When an arm of the drone is unfolded, two half shells come together, one on the fork and one on the arm. This part locks them into one stiff joint. It is worked by hand, gloves on, without tools.

All distances run outward along the arm from the fork's centre. Together the halves form a 30 mm cylinder from 22 to 56, then a 6° cone down to 27.9 mm across at 66. Two turns of a 60° ridge, 1 mm high, 4 mm pitch, stand on the cylinder from 33 to 41. A 27.9 mm collar ends at 70.5; beyond it the arm is a 25 mm tube. To fold, the lock must clear the halves at 66 and stay on the tube; a stop stands at 112.

A sprung tooth on the arm, 1 mm deep with 50° flanks, reaches in to radius 20 between 36 and 41.5. It must keep the lock from turning in flight.

Bending is 20 N m, with vibration and grit. 80,000 a year.

A screwed sleeve suits this joint: the coarse ridge pulls it inward, and a matching 6° cone inside squeezes the halves together without play.

It is 45 mm long and sits from 31 to 76 when tight. Not quite three turns free it from the ridge; it then slides on to the stop, 36 mm out in all, which clears the halves by 1 mm. The cone seats 1.5 mm before the inner lip would touch the arm's collar, so the pull always goes into the cone.

The weakest section is the thread's run-out groove, 36.9 mm outside and 32.5 mm inside: 20,000 N mm / 1,960 mm³ = 10 MPa, low for PA6-GF30.

Around the rim are 24 V-notches for the tooth, one for each 0.17 mm of advance. Ribs give gloves a grip. Moulding forms notches, ribs and a rough hole with 0.5 mm of wall left to cut; bore, cone and thread are then cut on a lathe, because the fit depends on them.

The mould draws off over the slim outer end, so the notches widen that way by 0.7° a side. If they narrowed by as much, they would catch it by 0.12 mm.

CAD program (CadQuery, mm):

```python
"""Lock sleeve. z runs outward along the arm from the notched rim, which lies 31 from the fork's centre when tight."""

import math
import cadquery as cq

SPIGOT_D = 30
SPIGOT_TO = 66
CONE_FROM, CONE_ANGLE, SLEEVE_LIP = 56, 6, 41  # the sleeve seats on this cone, 1.5 before its lip would
NOTCHES, NOTCH_R, NOTCH_DEPTH, NOTCH_FLANK, NOTCH_L = 24, 20.6, 0.9, 50, 9
SLEEVE_FROM = 31
SLEEVE_L = 45
SLEEVE_BORE = 30.3
SLEEVE_TAIL = 25.4
LOCK_PITCH, LOCK_DEPTH, LOCK_TIP, LOCK_START, LOCK_RELIEF = 4, 1, 1.1, 2, (12, 19)  # thread
Z = cq.Vector(0, 0, 1)


def tan(angle):
    return math.tan(math.radians(angle))


def box(x0, x1, y0, y1):
    return [(x0, y0), (x1, y0), (x1, y1), (x0, y1)]


def halved(half):
    """An outline from its half above the x axis."""
    return half + [(x, -y) for x, y in half[::-1] if y]


def inset(points, by):
    """An anticlockwise outline with every side moved inward."""
    corners = [cq.Vector(*p) for p in points]
    normals = [Z.cross(b - a).normalized() for a, b in zip(corners, corners[1:] + corners[:1])]
    return [
        (p + (m + n) * (by / (1 + m.dot(n)))).toTuple()[:2]
        for p, m, n in zip(corners, normals[-1:] + normals, normals)
    ]


def tiers(*levels):
    """A solid lofted through (outline, height) levels."""
    wires = [cq.Wire.makePolygon([cq.Vector(x, y, z) for x, y in points], close=True) for points, z in levels]
    return cq.Solid.makeLoft(wires, True)


def turned(profile):
    """A (radius, height) profile revolved about the z axis."""
    return cq.Workplane("XZ").polyline(profile).close().revolve(360, (0, 0, 0), (0, 1, 0))


def around(shape, count, start=0):
    """Copies of a solid spaced evenly about the z axis."""
    return cq.Workplane("XY").polarArray(0, start, 360, count).eachpoint(lambda loc: shape.moved(loc))


def thread_turn(d, depth, tip, pitch, start):
    """One right-handed turn of a 60 degree ridge that stands on the diameter d."""
    crest, foot = d / 2 + depth, d / 2 - 0.3
    base = tip / 2 + (crest - foot) * tan(30)
    profile = [(foot, start - base), (crest, start - tip / 2), (crest, start + tip / 2), (foot, start + base)]
    section = cq.Wire.makePolygon([cq.Vector(x, 0, z) for x, z in profile], close=True)
    path = cq.Wire.makeHelix(pitch, pitch, d / 2, cq.Vector(0, 0, start))
    return cq.Workplane(obj=cq.Solid.sweep(section, [], path, True, True))


def sleeve_body():
    def ridge(*levels):
        return tiers(*[(box(17, r, -w, w), z) for r, w, z in levels])

    floor = NOTCH_R - NOTCH_DEPTH
    body = turned([(0, 0), (NOTCH_R + 0.1, 0), (NOTCH_R, NOTCH_L), (18.6, NOTCH_L + 2), (18.1, 36), (16.4, 43), (15.2, SLEEVE_L), (0, SLEEVE_L)])
    # The notches widen outward, the way the mould draws
    outline = halved([(floor + 2, 0.3 + 2 * tan(NOTCH_FLANK)), (floor + 0.1, 0.3)])
    notch = tiers((outline, 0), (inset(outline, (NOTCH_L + 2) * tan(-0.7)), NOTCH_L + 2))
    body = body.cut(around(notch, NOTCHES))
    rib = ridge((20.3, 1.4, NOTCH_L - 1), (19.4, 1.2, 31), (17.8, 1, 35))
    body = body.union(around(rib, 8, 180 / NOTCHES))
    flute = ridge((19, 0.7, NOTCH_L), (18.5, 0.45, 33))
    for k in (1, 2, 3):
        body = body.union(around(flute, 8, 180 / NOTCHES + 11.25 * k))
    return body


def sleeve_bore():
    """(radius, depth) along the sleeve's inside: lead-in, plain bore, cone, lip."""
    r, cone = SLEEVE_BORE / 2, CONE_FROM - SLEEVE_FROM
    start, end = cone - (r - SPIGOT_D / 2) / tan(CONE_ANGLE), SPIGOT_TO - SLEEVE_FROM - 1
    narrow = r - (end - start) * tan(CONE_ANGLE)
    return [(r + 0.5, 0), (r, 0.5), (r, start), (narrow, end), (narrow, SLEEVE_LIP), (SLEEVE_TAIL / 2, SLEEVE_LIP), (SLEEVE_TAIL / 2, SLEEVE_L)]


r = SLEEVE_BORE / 2
sleeve = (
    sleeve_body()
    .cut(turned([(0, 0), *sleeve_bore(), (0, SLEEVE_L)]))
    .cut(turned(box(0, r + LOCK_DEPTH + 0.1, *LOCK_RELIEF)))
)
for turn in range(-1, 3):
    sleeve = sleeve.cut(thread_turn(SLEEVE_BORE, LOCK_DEPTH, LOCK_TIP, LOCK_PITCH, LOCK_START + turn * LOCK_PITCH))

result = sleeve
```
